- A thumb key for driving a toy. Four alike are used, in two facing pairs, each turned to its own direction.
- Datum: centre of a pair in x and y, with +y the key's direction; z toward the thumb.
- Front shell: z 10.0 to 11.5, with a D-shaped opening 20.0 mm wide from y 0.65 to 10.1, corners R1.6 near the centre and R7.5 outside.
- The facing key takes the other side of y 0.
- Switch below: 3.5 mm button at (0, 5.2), top at z 8.1, travel 0.25 mm, 1.6 N.
- The key must not fall out, nor hold the switch down when left alone.
- A thumb may press with 50 N. It should feel its direction without looking.
- 400,000 a year.

The key rests on the switch's own spring, so it needs none itself. It is a hollow ABS cap with 1.1 mm side walls and 0.2 mm of play in the opening. It tapers by 1° to z 13.9, which puts it 2.4 mm above the shell.

A flange, 1 mm thick and 0.7 mm wider all round, keeps it behind the shell. Its upper face is at z 9.7, 0.3 mm below the shell, so the shell cannot press the key down on its switch. At the straight side the flange ends at y 0.15, and the facing key's flange is 0.3 mm away while both keys sit centred. Their play of 0.2 mm each is more than that gap: if both slide toward each other, the flanges touch edge to edge after 0.15 mm each; neither key jams, as the other has room to slide back.

A plunger over the button, 2.4 mm across at its tip, ends at z 8.1. It carries the thumb's force straight down: 50 N on 4.5 mm² is 11 MPa, well within ABS.

A raised arrow of 0.2 mm points to +y. As every key points away from its pair's centre, one shape serves all four directions.

The part in OpenSCAD (millimetres):

```openscad
// Direction key.

$fn = 180;

WALL = 1.5;
HANDSET_FRONT = 11.5;
PAD_R = 9.9;
PAD_BAR = 1.7;
KEY_FLANGE = 0.7;
KEY_PROUD = 2.4;
KEY_WALL = 1.1;
KEY_LIFT = 0.3;  // play between a working key's flange and the shell, so that no switch is held down
HANDSET_BOARD_Z = 2.6;
HANDSET_BOARD_T = 1.2;
TACT_H = 4.3;

KEY_SEAT = HANDSET_FRONT - WALL;
KEY_TOP = HANDSET_FRONT + KEY_PROUD;
KEY_FOOT = KEY_SEAT - 1 - KEY_LIFT;
HANDSET_BOARD_TOP = HANDSET_BOARD_Z + HANDSET_BOARD_T;
PAD_KEY = [[PAD_R - 0.1, PAD_BAR / 2, 1.4], [PAD_R - 0.4, PAD_R, PAD_R - 2.6]];  // the +x half: x, y, radius
PAD_PRESS = [0, 5.2];

draft = 1;
top_fillet = 0.5;
fillet_steps = 16;
eps = 0.01;

flange = KEY_SEAT - KEY_LIFT;

function arc(centre, r, start, end) =
    let (steps = $fn / 4)
    [for (i = [0 : steps])
        let (a = start + (end - start) * i / steps)
        centre + r * [cos(a), sin(a)]];

// The key's outline, its sides moved inward by inset.
module outline(inset = 0) {
    low = PAD_KEY[0];
    high = PAD_KEY[1];
    lean = atan((low.x - high.x) / (high.y - low.y));
    low_centre = [low.x - low[2] * tan(lean) - low[2] / cos(lean), low.y + low[2]];
    high_centre = [high.x + high[2] * tan(lean) - high[2] / cos(lean), high.y - high[2]];
    half = concat(
        arc(low_centre, low[2] - inset, -90, lean),
        arc(high_centre, high[2] - inset, lean, 90)
    );
    polygon(concat(half, [for (i = [len(half) - 1 : -1 : 0]) [-half[i].x, half[i].y]]));
}

// A thin layer of the outline with its upper face at z.
module slice(z, inset = 0) {
    translate([0, 0, z - eps])
        linear_extrude(eps)
            outline(inset);
}

// The drafted cap, with a fillet around its top.
module cap_body() {
    fillet_z = KEY_TOP - top_fillet;
    fillet_inset = (fillet_z - flange) * tan(draft) + top_fillet / cos(draft);
    hull() {
        slice(flange);
        for (i = [0 : fillet_steps]) {
            a = draft + (90 - draft) * i / fillet_steps;
            slice(fillet_z + top_fillet * sin(a), fillet_inset - top_fillet * cos(a));
        }
    }
}

module cavity() {
    roof = KEY_TOP - KEY_WALL - 0.2;
    hull() {
        slice(KEY_FOOT, KEY_WALL);
        slice(roof, KEY_WALL + (roof - KEY_FOOT) * tan(draft));
    }
}

module plunger() {
    start = HANDSET_BOARD_TOP + TACT_H;
    length = KEY_TOP - KEY_WALL - start;
    translate([PAD_PRESS.x, PAD_PRESS.y, start])
        cylinder(h = length, r1 = 1.2, r2 = 1.2 + length * tan(draft));
}

// A hollow key cap with a flange behind the front shell, and a plunger that works a switch.
module key() {
    difference() {
        union() {
            cap_body();
            translate([0, 0, KEY_FOOT])
                linear_extrude(flange - KEY_FOOT)
                    outline(-KEY_FLANGE);
        }
        cavity();
    }
    plunger();
}

module direction_key() {
    key();
    // a raised arrow for the thumb
    translate([0, 0, KEY_TOP - eps])
        linear_extrude(0.2 + eps)
            polygon([[-2.8, 3.4], [2.8, 3.4], [0, 7]]);
}

direction_key();
```
